- Turns a gear reducer's half turn into the 60 mm stroke of a robot's lift. Its dead centres end the stroke, and there soft pads are to be squeezed by about 1 mm.
- Datum: the reducer's flange face and axis.
- Flange: 70 across, with a spigot 19.98 × 6. M8 threads, 16 deep, lie on a 52 circle at 60, 120, 180, 240 and 300°. Two 8.04 holes, 12 deep, lie on the same circle at 90 and 270°, for hardened 8 mm pins.
- A hardened pivot pin carries the rod: seat 15.04 × 24, head 20 × 2.5 on the flange side. The seat must end 27 from the flange.
- Peak: 344 N m, with 12 kN from the rod.
- 1,000 a year.

Two dead centres 62 mm apart give the 60 mm stroke plus 1 mm of squeeze at each end, so the throw is 31.

The body is 27 thick: 24 for the pivot pin's seat and a 3 mm counterbore that shuts the pin's head in against the flange. It is milled from 42CrMo4, hardened, and ground in the pin and dowel holes.

The two 8 mm pins locate the crank and carry its torque: 344 N m / 52 mm = 6.6 kN each, before the rod's push. Their holes are 7.99, a press fit, and 13 deep to a shoulder. A 5 mm hole behind vents them and lets a punch drive them out. The centre bore is 20.3, so the spigot does not compete with the pins.

Five M8 screws clamp it, with heads sunk 11 mm. The place at 0° belongs to the pivot pin. The outline wraps a 37 mm radius round the flange pattern and a 16 mm radius round the pin.

The part in CadQuery (millimetres):

```python
"""Crank. A dowel and a diamond pin, pressed in to a shoulder, locate it and carry its torque; its bore clears the spigot. The head of its pin lies in a counterbore, shut in by the reducer's flange."""

import math
import cadquery as cq

CLEAR = {3: 3.4, 4: 4.5, 5: 5.5, 6: 6.6, 8: 9, 10: 11}  # ISO 273 medium
LEAD = 0.5  # lead-in chamfer


def polar(r, angle):
    return r * math.cos(math.radians(angle)), r * math.sin(math.radians(angle))


def ring_of(d, count, start=0):
    return [polar(d / 2, start + 360 * k / count) for k in range(count)]


ARM_T = 24
EYE_R = 15
PIN_D = 15
THROW = 31
CRANK_R, CRANK_T, CRANK_HOLES, CRANK_SPIGOT = 37, ARM_T + 3, ring_of(52, 6)[1:], 20
CRANK_HEAD = (14, 11)
CRANK_DOWELS = ring_of(52, 2, 90)
CRANK_DOWEL = (8, 24)
DOWEL_PRESS = CRANK_DOWEL[0] - 0.01
DOWEL_SINK, DOWEL_VENT, CRANK_BORE = 13, 5, CRANK_SPIGOT + 0.3


def shifted(points, by):
    return [(x + by[0], y + by[1]) for x, y in points]


def crank_outline():
    """The outline wrapped round the crank's disc and the eye of its pin."""
    eye_r = EYE_R + 1
    way = math.degrees(math.acos((CRANK_R - eye_r) / THROW))
    eye_low, eye_tip, eye_high = shifted([polar(eye_r, a) for a in (-way, 0, way)], (THROW, 0))
    return (
        cq.Workplane("XY")
        .moveTo(*polar(CRANK_R, -way))
        .lineTo(*eye_low)
        .threePointArc(eye_tip, eye_high)
        .lineTo(*polar(CRANK_R, way))
        .threePointArc((-CRANK_R, 0), polar(CRANK_R, -way))
        .close()
    )


PIN_COLLAR = 20

# the bore, with a lead-in at its upper mouth
part = (
    crank_outline()
    .extrude(CRANK_T)
    .faces(">Z")
    .workplane(origin=(0, 0, CRANK_T))
    .hole(CRANK_BORE)
    .faces(">Z")
    .edges(cq.selectors.RadiusNthSelector(0))
    .chamfer(LEAD)
)

# the pin's seat, the dowels' vents and the screws
part = (
    part.faces(">Z")
    .workplane(origin=(0, 0, CRANK_T))
    .pushPoints([(THROW, 0)])
    .hole(PIN_D)
    .faces(">Z")
    .workplane(origin=(0, 0, CRANK_T))
    .pushPoints(CRANK_DOWELS)
    .hole(DOWEL_VENT)
    .faces(">Z")
    .workplane(origin=(0, 0, CRANK_T))
    .pushPoints(CRANK_HOLES)
    .cboreHole(CLEAR[8], *CRANK_HEAD)
)

# the recess for the pin's collar and the dowels' seats, from below
collar = cq.Workplane("XY").center(THROW, 0).circle((PIN_COLLAR + 0.5) / 2).extrude(CRANK_T - ARM_T)
dowels = cq.Workplane("XY").pushPoints(CRANK_DOWELS).circle(DOWEL_PRESS / 2).extrude(DOWEL_SINK)

result = part.cut(collar).cut(dowels)
```
